Inside a moulded power connector, three crimped joints must be fixed and sealed before the outer grip is shot over them under pressure. With the mating face as datum, the hard insert ends at 30 mm; three barrels, 4.2 mm across and 10 long, start 27.5 mm back, 120° apart on an 11.1 mm radius, and lean inward, and their 3.5 mm cores run straight on to a 16 mm PVC jacket that begins at 50 mm, which they enter on a 2.6 mm radius. The grip's outside is 40 mm across with a 20 mm radius dome centred at 40 mm, and it needs a wall of at least 3 mm; the cord may be pulled with 156 N, and 24,000 connectors are made yearly.

PVC fuses both to the jacket and to a later PVC shot, so this piece is insert-moulded in it, directly over the crimps and cores.

The outside is 32 mm across with a 16 mm radius dome, which leaves 4 mm for the grip. The dome runs past the jacket's end by about 4 mm, which seals the cores there.

A solid plug of this size would sink as it cooled. Three grooves, 3.5 mm wide at the middle, cut it into thin discs, and the next shot fills them and keys in.

The conductors stay covered where they cross the grooves. A 6.4 mm web holds two of them and a 6.4 mm sleeve surrounds the third, leaving about 1 mm of PVC round each barrel. A 14 mm hub joins web and sleeve near the jacket. The grooves open outward with 1° draft, so two mould halves can draw straight off.

CAD program (CadQuery, mm):

```python
"""Pre-mould."""

from math import atan2, degrees, radians, tan
import cadquery as cq

draft = 1
cord_d = 16
wire_d = 3.5
wire_r = 2.6
body_d = 40
body_l = 75
dome_z = 40
core_l = 30
slot_r = 11.1
contact_z = 27.5
crimp_d = 4.2
crimp_l = 10
jacket_z, premould_r, pot_d, hub_r, groove_w, groove_zs = 50, 16, 6.4, 7, 3.5, (34.5, 40.5, 46.5)
crimp_lean, pair_lean = [degrees(atan2(share * (slot_r - wire_r), jacket_z - contact_z)) for share in (1, 0.5)]
crimp = cq.Plane(cq.Location((slot_r, 0, contact_z), (0, -crimp_lean, 0)))


def cord_end():
    """What the two shots are moulded round behind the insert: crimps, cores and jacket."""
    end = cq.Workplane("XY", origin=(0, 0, jacket_z)).circle(cord_d / 2).extrude(body_l - jacket_z + 20)
    core = (
        cq.Workplane(crimp)
        .circle(crimp_d / 2)
        .extrude(crimp_l)
        .union(cq.Workplane(crimp).circle(wire_d / 2).extrude(jacket_z - contact_z + wire_d))
    )
    for angle in (0, 120, 240):
        end = end.union(core.rotate((0, 0, 0), (0, 0, 1), angle))
    return end


def drafted_bar(plane, width, length, taper):
    """A bar across the body, its width growing by the taper to both sides of the XZ plane."""
    reach = premould_r + 1
    mid = width / 2
    end = mid + reach * tan(radians(taper))
    return (
        cq.Workplane(plane)
        .polyline([(-reach, -end), (0, -mid), (reach, -end), (reach, end), (0, mid), (-reach, end)])
        .close()
        .extrude(length / 2, both=True)
    )


def premould_body():
    body = (
        cq.Workplane("XZ")
        .lineTo(premould_r, 0)
        .lineTo(premould_r, dome_z)
        .tangentArcPoint((0, dome_z + premould_r), relative=False)
        .close()
        .revolve(360, (0, 0, 0), (0, 1, 0))
    )

    # grooves, crossed by a web that holds two of the cores
    web = (
        drafted_bar("YX", pot_d, body_l, -draft)
        .rotate((0, 0, 0), (0, 1, 0), pair_lean)
        .translate((-slot_r / 2, 0, contact_z))
    )
    groove = drafted_bar("YZ", groove_w, body_d, draft)
    for z in groove_zs:
        body = body.cut(groove.translate((0, 0, z)).cut(web))

    # a sleeve round the third, and a hub where they meet
    sleeve = cq.Workplane(crimp).circle(pot_d / 2).extrude(jacket_z - contact_z)
    hub = (
        cq.Workplane("XY", origin=(0, 0, groove_zs[-1]))
        .circle(hub_r)
        .extrude((groove_w + 2) / 2, both=True)
    )
    below = cq.Workplane("XY").circle(body_d / 2).extrude(core_l)
    return body.union(sleeve).union(hub).cut(below)


premould = premould_body().cut(cord_end())

result = premould
```
